Six leads hang in free loops to a motor that turns with its wheel. A clamp takes their pull, and two of these parts hold the clamp away from an upright electrics plate.

- The plate is 6 mm aluminium. Both parts stand square on it, 32 mm apart, on holes countersunk from behind for M6.
- The clamp is two plastic halves, each 12 mm thick, with 6.6 mm holes at the same spacing. Its rear face lies 102 mm from the plate.
- The case of a bus bar comes within 14 mm of each axis, and a circuit board within 13 mm of one.
- The leads pull with up to 50 N in any direction, shared by the two.
- The clamp must open from the front without loosening anything at the plate.
- Dry cabinet air. 600 a year.

Each end needs its own screw, so that the clamp can come off while the post stays put. A plain round post with a thread in each end does that, as long as the plate's screw holds harder than the clamp's: undoing the clamp's screw turns the post the way that loosens it, and it has no flats to hold. So the plate's screw goes in with medium threadlocker at 8 N m, with the post held in soft jaws, and the clamp's screws get only 3 N m.

It is sawn from 12 mm bright bar to 102 mm, tapped M6 x 14 mm deep at both ends, and zinc plated. Bright bar needs no turning. At 6 mm radius it keeps at least 7 mm from bus bar and circuit board.

Half of the 50 N acts at the clamp's middle, 114 mm from the plate: 25 x 114 = 2,850 N mm. Over about 160 mm3, with the thread taken off, that is 18 MPa. The tip moves less than 0.1 mm. An M6 x 16 screw through the 6 mm plate reaches 10 mm into the thread.

The model, in build123d:

```python
"""Lead post."""

import math
from build123d import *

DECK_Y = 112
POST_D = 12
MOUNT_T = 6
MOUNT_Y = DECK_Y - MOUNT_T
LEAD_Y = -8
LEAD_CLAMP_T = 12
X, Y, Z = Vector(1, 0, 0), Vector(0, 1, 0), Vector(0, 0, 1)
BOTTOM = (Align.CENTER, Align.CENTER, Align.MIN)
CUT = Mode.SUBTRACT
PITCH = {3: 0.5, 4: 0.7, 5: 0.8, 6: 1, 8: 1.25, 10: 1.5, 12: 1.75, 14: 1.5, 16: 2, 18: 1.5}


def tan(degrees):
    return math.tan(math.radians(degrees))


def at(x, y, z, axis=Z):
    """A place whose own z points along axis; its x is the model's x, or y if the axis lies along x."""
    return Plane((x, y, z), x_dir=Y if abs(axis.X) > 0.99 else X, z_dir=axis).location


def blended(corners, closed=False):
    """Lines through corners (x, y), with an arc at each (x, y, radius)."""
    points, edges, ends = [Vector(c[:2]) for c in corners], [], []
    for k, (corner, p) in enumerate(zip(corners, points)):
        if len(corner) > 2 and corner[2]:
            u, v = (points[k - 1] - p).normalized(), (points[(k + 1) % len(points)] - p).normalized()
            reach = corner[2] / tan(u.get_angle(v) / 2)
            ends.append((p + u * reach, p + v * reach, -u))
        else:
            ends.append((p, p, None))
    for k, (start, end, heading) in enumerate(ends):
        if heading is not None:
            edges.append(Edge.make_tangent_arc(start, heading, end))
        following = ends[(k + 1) % len(ends)][0]
        if (closed or k + 1 < len(ends)) and (following - end).length > 1e-6:
            edges.append(Edge.make_line(end, following))
    return edges


def outline(corners, plane=Plane.XY):
    """A sketch inside corners (x, y) or (x, y, radius), facing along the plane's normal."""
    turning = sum(a[0] * b[1] - b[0] * a[1] for a, b in zip(corners, [*corners[1:], corners[0]]))
    return Face(Wire(blended(corners if turning > 0 else corners[::-1], closed=True))).moved(plane.location)


def turned(corners, place=Location(), mode=Mode.ADD):
    """Revolves corners (radius, z) about the z of place."""
    revolve(outline(corners, Plane.XZ).moved(place), Axis.Z.located(place), mode=mode)


def bosses(d, height, spots=((0, 0),), plane=Plane.XY, mode=Mode.ADD):
    """Cylinders that stand on the plane."""
    with Locations(*(plane.location * Pos(*spot) for spot in spots)):
        Cylinder(d / 2, height, align=BOTTOM, mode=mode)


def tapped(d, depth, spots=((0, 0),), plane=Plane.XY):
    """Blind threads down from the plane, with the drilled end under them."""
    core, end = (d - PITCH[d]) / 2, depth + 2 * PITCH[d]
    for spot in spots:
        turned([(0, 0), (d / 2, 0), (d / 2, -depth), (core, -depth), (core, -end), (0, -end)], plane.location * Pos(*spot), CUT)


def level(z):
    return Plane.XY.offset(z)


LEAD_POST_L = MOUNT_Y - LEAD_Y - LEAD_CLAMP_T
length = LEAD_POST_L
thread = 6
both_ends = True

with BuildPart() as piece:
    bosses(POST_D, length)
    tapped(thread, 14, plane=level(length))
    if both_ends:
        tapped(thread, 14, plane=Plane(at(0, 0, 0, -Z)))

result = piece.part
```
